Camera leads leave the turning pan shaft through a slip ring below it. Please design the bracket that holds the slip ring's case still and in line.

Measure down from the underside of the drive's plate, and sideways from the pan axis. The plate offers two M3 threads 31.5 mm from the axis, 7 mm either side of the centreline. A worm wheel of 16.8 mm radius turns down to 15.6, and the shaft ends at 17. The worm and its motor fill the opposite side.

The slip ring has a 24 mm flange with two holes 9 mm either side of its axis. Its 7 mm rotor stands 12 mm above the flange and should enter the shaft's 7 mm bore by 5 mm. Only the slip ring's slight friction loads the bracket. It sits inside the hull, in damp air. One per boat, 60 a year.

With the rotor 5 mm inside a shaft that ends at 17, the slip ring's flange must sit at 17 - 5 + 12 = 24. The bracket therefore steps round the wheel: a 3 mm foot on the plate, a 6 mm upright, and a 5 mm arm that ends in a 26 mm disc under the shaft. The upright passes the wheel with 3.2 mm to spare, and the arm lies 2 mm below the shaft's end.

A 9 mm hole lets the 7 mm rotor turn freely. Two 1.7 mm pilot holes take small tapping screws for the flange.

The rotor fits closely in the shaft, so the bracket must not force it sideways. Its 3.4 mm screw holes leave a little play: the slip ring finds its own centre, and the foot is tightened last.

With hardly any load, sintered PA12 is stiff enough. It gives the stepped shape in one piece and needs no coating.

The model, in OpenSCAD:

```openscad
// Slip ring holder, drawn upside down: z runs down the pan axis from the underside of the drive's plate.

$fn = 96;
eps = 0.01;

HOLDER_FOOT = 3;
HOLDER_TOP = 5;
HOLDER_SCREWS = [[-31.5, -7], [-31.5, 7]];
SLIP_RING_Z = 24;
SLIP_RING_HOLES = 9;
CLEAR_3 = 3.4;

module rod(d, z0, z1) {
    translate([0, 0, z0])
        cylinder(d = d, h = z1 - z0);
}

module bore(d, z0, z1) {
    rod(d, z0 - eps, z1 + eps);
}

module block(x0, x1, y0, y1, z0, z1) {
    translate([x0, y0, z0])
        cube([x1 - x0, y1 - y0, z1 - z0]);
}

SIDES = [-1, 1];  // either side of the slip ring's axis

module holder() {
    difference() {
        union() {
            block(-36, -20, -13, 13, 0, HOLDER_FOOT);
            block(-26, -20, -13, 13, 0, SLIP_RING_Z);
            block(-26, 0, -13, 13, SLIP_RING_Z - HOLDER_TOP, SLIP_RING_Z);
            rod(26, SLIP_RING_Z - HOLDER_TOP, SLIP_RING_Z);
        }
        bore(9, SLIP_RING_Z - HOLDER_TOP, SLIP_RING_Z);
        for (p = HOLDER_SCREWS)
            translate(p)
                bore(CLEAR_3, 0, HOLDER_FOOT);
        for (s = SIDES)
            translate([0, s * SLIP_RING_HOLES])
                bore(1.7, SLIP_RING_Z - HOLDER_TOP, SLIP_RING_Z);
    }
}

holder();
```
